This piece holds a surgical grasper's shaft in its handle and carries a rubber seal cap at the rear. Measure from its front face.

- Handle: a saddle of 3 mm radius, about 1 mm deep, supports it from below, from about 3 to 18 mm. The joint is permanent.
- Shaft tube: 4.97 mm across for the first 15.5 mm, then 4.2 mm and running out at the rear. A groove round it at 7.5 mm, 2.4 mm wide and 4.5 mm across, takes the set screw's tip and keeps its mark clear of the bore. It must slide out for repair.
- An M2.5 set screw comes up through the saddle at 7.5 mm and must reach the tube.
- Cap: starts at 18.5 mm, with a 5.3 mm bore and an inner rib of 4.6 mm bore between 21 and 24 mm. The bore narrows again beyond 26.5 mm.

Loads are 350 N pushing the tube rearward and a bending moment of 3.2 N m from the shaft. It is steamed at 134 C. We need 3,000 a year.

The socket is a 6 mm sleeve, 26.5 mm long, to suit the saddle and the cap. I turn it from 420 stainless bar, braze it into the saddle in the hardening heat, then hone the seat.

The front bore is 5.0 mm, so the tube slides in with 0.03 mm of play. At 15.5 mm it steps down to 4.3 mm. That shoulder takes the 350 N, and the tube's thinner end passes on through. The long seat matters for bending: 3,200 N mm over 15.5 mm is already about 200 N at each end.

A 2.6 mm cross hole through the lower wall lets the set screw bear on the tube itself.

At the rear, a groove of 5.3 mm diameter from 21 to 24 mm takes the cap's rib, and leaves a 0.5 mm wall. The bead behind it tapers over its last 1.5 mm, so that the cap can be stretched on.

The model, in FreeCAD:

```python
"""Socket."""

import FreeCAD as App
import Part
from FreeCAD import Vector

TUBE_X = 25.5
SOCKET_X = 320
PIVOT_X = 355
SHAFT_D = 5  # mates with a 5 mm trocar
TUBE_L = 325
STUB_L = 15
SOCKET_D = 6
SOCKET_L, SOCKET_BORE, BEAD_TAPER, CROSS_HOLE = 26.5, 4.3, 1.5, 2.6
NECK_D, NECK_FROM, NECK_TO = 5.3, 21, 24  # groove that the cap snaps into
SET_SCREW_X = -27.5
SEAT_FROM, SEAT_TO = SOCKET_X - TUBE_X, TUBE_L - STUB_L
SOCKET_DEPTH = SEAT_TO - SEAT_FROM
CROSS_HOLE_X = PIVOT_X + SET_SCREW_X - SOCKET_X

r, neck, seat, bore = SOCKET_D / 2, NECK_D / 2, SHAFT_D / 2, SOCKET_BORE / 2
points = [(0, r), (0, seat), (SOCKET_DEPTH, seat), (SOCKET_DEPTH, bore), (SOCKET_L, bore), (SOCKET_L, neck),
          (SOCKET_L - BEAD_TAPER, r), (NECK_TO, r), (NECK_TO, neck), (NECK_FROM, neck), (NECK_FROM, r)]
profile = Part.Face(Part.makePolygon([Vector(x, y, 0) for x, y in points + points[:1]]))
socket = profile.revolve(Vector(0, 0, 0), Vector(1, 0, 0), 360)

# lets the set screw bear on the tube
cross_hole = Part.makeCylinder(CROSS_HOLE / 2, SOCKET_D, Vector(CROSS_HOLE_X, 0, 0), Vector(0, -1, 0))

result = socket.cut(cross_hole)
Part.show(result)
```
